In each joint of a folding rule a leaf spring pushes two thin beech slats apart. If its ends pressed on the wood, the slat would bend and the folded rule would gape. This part sits between leaf and wood and carries those ends.

Positions are from the pivot axis, lengths along the slat:

- Leaf: must be held at ±12 mm, in line with its tangs, and needs to flex at least 0.3 mm towards this part between those points.
- Load at each of the two points: about 30 N standing, 50 N while the joint clicks.
- Pocket: 19 x 9.8 mm in the middle, 4.8 mm wide out to 30.5 mm overall; 1.3 mm deep behind the leaf.
- Rivet shank through the middle: 2.5 mm.
- The wood should be loaded close to the pivot, where the rivet's 6 mm head supports it.
- 4.5 million a year, for 10,000 openings each.

The load has to travel about 9 mm inward through steel, so this is a spring in its own right: 0.5 mm C67S strip (listed as C45), stamped soft, hardened and epoxy-coated.

It is made bowed, with its ends towards the leaf, and the standing load just flattens it. Each side is bent by 4.5° at 3 mm from the pivot and by a further 1.5° at 7.5 mm, which raises the free studs by about 0.8 mm. A strip made flat would sag by those 0.8 mm under the standing load; the pocket leaves it only 0.05 mm, so its ends would always press on the wood. The program draws the part bowed, as it is made. Pressed flat, it rests on the wood near the pivot, and its arms reach the pocket floor only during the click.

Two embossed studs at ±12 mm carry the leaf. They are 0.75 mm high, which covers the 0.3 mm of flex, and the whole part, pressed flat, is 1.25 mm deep before paint, inside the 1.3 mm available. Each stud tapers from 2.5 mm to 1 mm, so the leaf can rock on it.

The middle is 17 x 9.5 mm, to keep 6.9 mm of steel beside the 2.6 mm hole where bending is greatest. The arms narrow to 4.5 mm to fit the pocket, and the overall length is 28.5 mm. The pocket keys the part against turning.

The part in CadQuery (millimetres):

```python
"""Backing spring. Made bowed, with its ends towards the leaf, and drawn so; the standing load presses it flat. Z is the pivot axis, X runs along the slat and the leaf lies above. It carries the leaf's ends; its arms reach the wood only in the click."""

import cadquery as cq

STRIP = 0.5
PLATE_L = 29
PLATE_R = 0.4
LEAF_L, LEAF_W = 17, 9.5  # the leaf's wide middle
TANG_W = 5
TANG_X = (PLATE_L - TANG_W) / 2
BACKING_L, ARM_W = 28.5, 4.5  # its middle is the leaf's
BACKING_BOW = [(3, 4.5), (7.5, 1.5)]  # bends on each side: from the pivot, degrees
STUD_D, STUD_H = 1, 0.75  # the leaf rocks on two studs, in line with the middles of its tangs, and bends down between them
SHANK_D = 2.5
PLATE_HOLE = SHANK_D + 0.1  # clears the rivet's shank, which is fixed in this slat and does not turn here

arm_x, arm_y = BACKING_L / 2, ARM_W / 2
leaf_x, leaf_y = LEAF_L / 2, LEAF_W / 2
flat_x = leaf_x - (leaf_y - arm_y)

spring = (
    cq.Workplane("XY")
    .polyline([
        (arm_x, -arm_y), (arm_x, arm_y), (leaf_x, arm_y), (flat_x, leaf_y),
        (-flat_x, leaf_y), (-leaf_x, arm_y), (-arm_x, arm_y), (-arm_x, -arm_y),
        (-leaf_x, -arm_y), (-flat_x, -leaf_y), (flat_x, -leaf_y), (leaf_x, -arm_y),
    ])
    .close()
    .extrude(-STRIP)
    .edges("|Z").fillet(PLATE_R)
    .faces(">Z").workplane(origin=(0, 0, 0)).hole(PLATE_HOLE)
)

# two embossed studs, hollow from behind
cone = cq.Solid.makeCone(STUD_D / 2 + STUD_H, STUD_D / 2, STUD_H)
studs = (
    cq.Workplane("XY")
    .pushPoints([(-TANG_X, 0), (TANG_X, 0)])
    .eachpoint(lambda loc: cone.moved(loc))
)

spring = spring.union(studs).cut(studs.translate((0, 0, -STRIP)))

# the bow: the outer bends come first, and the inner ones lift them along
for x, angle in reversed(BACKING_BOW):
    for side in (1, -1):
        beyond = (
            cq.Workplane("XY")
            .box(BACKING_L, BACKING_L, BACKING_L)
            .translate((side * (x + BACKING_L / 2), 0, 0))
        )
        arm = spring.intersect(beyond).rotate((side * x, 0, -STRIP), (side * x, 1, -STRIP), -side * angle)
        spring = spring.cut(beyond).union(arm)

result = spring
```
